A servo rotor needs metal at both ends that can be drilled away for balancing. The same part should stop the magnets from moving endways.

- The steel core has a round shoulder of 80.09 mm diameter at each end. Its length will be cut to suit your part.
- Ten rows of neodymium magnets end level with the shoulder's root. They lie between 45.5 and 52.2 mm from the axis.
- The rotor enters a stator bore of 106.5 mm, and is 105 mm over its band.
- At the front, a fixed plate stands 4.3 mm from the magnets' ends.

The rotor turns at up to 2,500 rpm and reaches about 110 °C. The part must not short-circuit the magnets' field. Two per motor, 16,000 a year.

Steel across the magnets' ends would carry their flux from pole to pole, so the ring is brass, C260. It is a flat washer: blanked from strip, then bored, because a punched hole is not true enough for a shrink fit.

The 80 mm bore grips the 80.09 mm shoulder by 0.09 mm. Brass outgrows steel by about 80 × 8×10⁻⁶ × 90 = 0.06 mm at 110 °C, which leaves a third of that. Adhesive on the shoulder backs it up. A 0.5 mm chamfer on one side of the bore leads it on.

At 103 mm outside, the ring covers nearly the magnets' full height and stays below the band, so it passes the stator freely. It is 2.66 mm thick, which leaves 1.6 mm to the fixed plate. A 5 mm hole, 2 mm deep so that it stays off the magnets, removes about 0.33 g at 46 mm radius, or 15 g·mm. It must be cut with a flat-bottomed cutter: an ordinary drill's point is 1.5 mm long, so it would either run through into the magnets or, stopped at 2 mm, remove only half as much.

CAD program (FreeCAD, mm):

```python
"""Balance ring. It closes the magnets' ends, and its lead-in is on top. The holes that balance each rotor differ, and are left out"""

import FreeCAD as App
import Part
from FreeCAD import Vector

LEAD_IN = 0.5  # chamfer of the bore
RING_OD = 103
RING_ID = 80
RING_T = 2.66

ring = Part.makeCylinder(RING_OD / 2, RING_T).cut(Part.makeCylinder(RING_ID / 2, RING_T))
bore_top = [
    e
    for e in ring.Edges
    if isinstance(e.Curve, Part.Circle)
    and abs(e.Curve.Radius - RING_ID / 2) < 1e-4
    and abs(e.Curve.Center.z - RING_T) < 1e-4
]
ring = ring.makeChamfer(LEAD_IN, bore_top)

result = ring
Part.show(result)
```
